Swinging arm and gear case of a robot vacuum's left drive wheel. Datum: the axle, at the arm's wheel-side face; x rearward, y up, z outboard.
- Axle: 5 mm, in an 8 x 6 mm bronze bush. The 70 mm tyre lies at z -1 to -21.
- Pivot: fixed 4 mm pin at (-58, -15), between walls at z -36 and 23.6. The lid carries its outer end.
- Gear pins, 2 mm: (-12.6, -8.5), (-26.9, -10.3), (-40.1, -4.6). Gears reach 11.2 mm from them.
- Motor on the wheel side at (-49.0, 6.7): 10 mm pilot, two M2.5 screws at 17 mm.
- Lid joint at z 18.3; 2.2 mm screws at (15.1, -2.7), (-25.0, 19.0), (-48.3, -17.6).
- Spring eye at (-58, 33), z 14, pulls rearward with 12.8 N.
- Travel 27 degrees down. Upper stop: 14 mm above the axle. Lower stop: the rear end of a slot in the roof, 22 mm up.
- Drop switch on the roof at (-42, 27.5), z -5; its lever reaches out to z 2.8. Near full drop the horn's wheel-side face, at z 0, must press it, which stops the drives.
- Wheel load 69 N, torque 0.5 N m. Dust, hair. 300,000 a year.

One moulding does three jobs: gear case, motor mount and suspension arm. PA6-GF30 is stiff enough to hold the gear centres.

The case is a tub with a 1.8 mm floor and walls of 1.5 to 2.1 mm, drawn as a belt of 14 mm radius round axle, pins and motor. The gears keep about 0.7 mm from its walls. Its outside over the axle meets the upper stop, so the 69 N goes almost straight from wheel to chassis.

The wheel lies inboard of that stop and tries to twist the arm. A pivot tube therefore runs inboard to z = -35.5. Its bore is 4.2 mm only over the last 6 mm; the rest is wider and drafted. With the lid's bearing the supports lie 53 mm apart.

A horn 4 mm thick and 9 mm wide rises through the roof's slot to the spring. It stands 13 mm clear of the tub, so 12.8 N bends it with about 7 MPa. Its rear edge ends the drop at the slot. Posts seat the gear pins.

The model, in CadQuery:

```python
"""Left wheel arm."""

from math import atan2, cos, degrees, dist, radians, sin, tan
import cadquery as cq

SKIN = 1.8
DRAFT, DEEP_DRAFT, LEAD_IN = 1, 0.6, 0.3
SMALL_PILOT = 1.7
SMALL_BOSS = 5
M25_CLEAR = 2.7
PRESS = 0.08  # of steel and bronze in a moulding; each such piece is also knurled or shut in
FINE, COARSE = 0.6, 0.8
PINION_Z = 12
WHEEL_Z = 36
OUTPUT_Z = 26
LEVEL, OUTPUT_FACE, FIRST_LEVEL, END_FLOAT = 3.5, 5, 2.3, 0.25
WEB_RECESS, PIN_FLOOR, PIN_LAND = 1.2, 0.6, 3.5
FINE_CD, COARSE_CD = FINE * (PINION_Z + WHEEL_Z) / 2, COARSE * (PINION_Z + OUTPUT_Z) / 2
CASE_R, ROOM_R, EAR_R, GEAR_PIN = 14, 12.2, 15.3, 2
SHAFT_D = 5
BUSH_D = 8
BUSH_L = 6
BUSH_BOSS = 12
MOTOR_PILOT = 10
MOTOR_HOLES = 17
TRACK = 236
WHEEL_R = 35
WHEEL_W = 20
ARM_X = TRACK / 2 + WHEEL_W / 2 + 1
PIVOT_Y = -58
PIVOT_Z = 20
PIVOT_D = 4
HORN_FOOT, HORN_TIP, HORN_R = (-53, 52), (PIVOT_Y, 68), 2
SPRING_X = 143
WELL_IN = 93


def polar(r, angle, centre=(0, 0)):
    return (centre[0] + r * cos(radians(angle)), centre[1] + r * sin(radians(angle)))


def heading(a, b):
    return degrees(atan2(b[1] - a[1], b[0] - a[0]))


def lean(height, draft=DRAFT):
    return abs(height) * tan(radians(draft))


def bar(a, b, width, height):
    """A square-ended rib from a to b."""
    across = heading(a, b) + 90
    corners = [polar(side * width / 2, across, end) for side, end in ((1, a), (-1, a), (-1, b), (1, b))]
    return cq.Workplane("XY").polyline(corners).close().extrude(height, taper=DRAFT)


def bores(points, d, z0, z1, draft=0):
    """Round tools from z0, d across there, narrowing by the draft toward z1."""
    return cq.Workplane("XY", origin=(0, 0, z0)).pushPoints(points).circle(d / 2).extrude(z1 - z0, taper=draft)


def posts(points, d, z0, z1, draft=DRAFT):
    """Round posts from z0, d across at their tip z1."""
    return bores(points, d + 2 * lean(z1 - z0, draft), z0, z1, draft)


def spun(profile, at=(0, 0)):
    """A profile of (radius, z) revolved about the upright through a point."""
    return cq.Workplane("XZ", origin=(*at, 0)).polyline(profile).close().revolve(360, (0, 0, 0), (0, 1, 0))


def seat(at, d, z0, z1):
    """A bore with a lead-in at its mouth z0."""
    r, lead = d / 2, LEAD_IN if z1 > z0 else -LEAD_IN
    return spun([(0, z0), (r + LEAD_IN, z0), (r, z0 + lead), (r, z1), (0, z1)], at)


def arm_point(y, z):
    return (y, z - WHEEL_R)


# The output is at the origin, the motor on the outside of the wall z = 0, the lid above.
# Stages, from the output back to the motor: distance, heading, level
gears, at = [], (0, 0)
for distance, angle, level in [(COARSE_CD, 214, 2), (FINE_CD, 187, 1), (FINE_CD, 157, 0)]:  # 58.5 : 1
    at = polar(distance, angle, at)
    gears.append((at, FIRST_LEVEL + level * LEVEL))
pins = [at for at, _ in gears]
motor = polar(FINE_CD, 128, pins[-1])
motor_screws = [polar(k * MOTOR_HOLES / 2, 128 + 90, motor) for k in (1, -1)]
axes = [(0, 0), *pins, motor]
ears = [polar(EAR_R, -10), polar(27, 27, motor), polar(EAR_R, 238, pins[-1])]
output_z = gears[0][1] + LEVEL
rim = output_z + OUTPUT_FACE + 2 * END_FLOAT

pivot = arm_point(PIVOT_Y, PIVOT_Z)
foot, tip, tube_end = arm_point(*HORN_FOOT), arm_point(*HORN_TIP), WELL_IN + 0.5 - ARM_X

horn = (
    cq.Workplane("XY")
    .center((foot[0] + tip[0]) / 2, (foot[1] + tip[1]) / 2)
    .slot2D(dist(foot, tip) + 2 * HORN_R, 2 * HORN_R, heading(foot, tip))
    .extrude(9, taper=DRAFT)
)
tub = cq.Workplane("XY").polyline(axes).close().offset2D(CASE_R).extrude(rim, taper=DRAFT)
room = (
    cq.Workplane("XY", origin=(0, 0, rim))
    .polyline(axes)
    .close()
    .offset2D(ROOM_R)
    .extrude(SKIN - rim, taper=DRAFT)
)

arm = (
    posts([pivot], 8.6, 0, rim)
    .union(bar(pivot, motor, 2.2, rim))
    .union(bar(pivot, pins[-1], 2.2, rim))
    .union(horn)
    .union(posts([tip], 3.4, 9, SPRING_X + 4 - ARM_X))  # takes the spring's eye
    .union(tub)
    .union(posts(ears, SMALL_BOSS, 0, rim))
    .cut(room)
)

# Pin posts and motor seat on the wall of the gear case
for at, z in gears:
    top, r = z + WEB_RECESS - END_FLOAT, (GEAR_PIN + 0.05) / 2
    arm = arm.union(posts([at], 4.4, SKIN, top)).cut(seat(at, 2 * r, top, PIN_FLOOR))
    if top > PIN_FLOOR + 2 * PIN_LAND:  # a deep seat has draft above its land
        land = PIN_FLOOR + PIN_LAND
        arm = arm.cut(spun([(0, top), (r + 0.08, top), (r, land), (0, land)], at))
arm = arm.cut(seat(motor, MOTOR_PILOT + 0.2, 0, SKIN)).cut(bores(motor_screws, M25_CLEAR, 0, SKIN))

for ear in ears:
    arm = arm.cut(seat(ear, SMALL_PILOT, rim, rim - 5.5))
arm = arm.cut(bores(ears, 2.8, 0, rim - 7, DRAFT))

# The boss of the output's bush, on which its gear bears
shoulder = gears[0][1] - 0.3
arm = (
    arm.union(posts([(0, 0)], BUSH_BOSS, SKIN, shoulder))
    .union(posts([(0, 0)], 7.4, shoulder, output_z - END_FLOAT))
    .cut(seat((0, 0), BUSH_D - PRESS, 0, BUSH_L))
    .cut(bores([(0, 0)], SHAFT_D + 0.8, 0, output_z, DEEP_DRAFT))
)

arm = (
    arm.union(posts([pivot], 8.2, 0, tube_end, DEEP_DRAFT))
    .cut(bores([pivot], 5.6, rim, tube_end + 6, DEEP_DRAFT))
    .cut(bores([pivot], PIVOT_D + 0.2, tube_end, 0))
)

result = arm
```
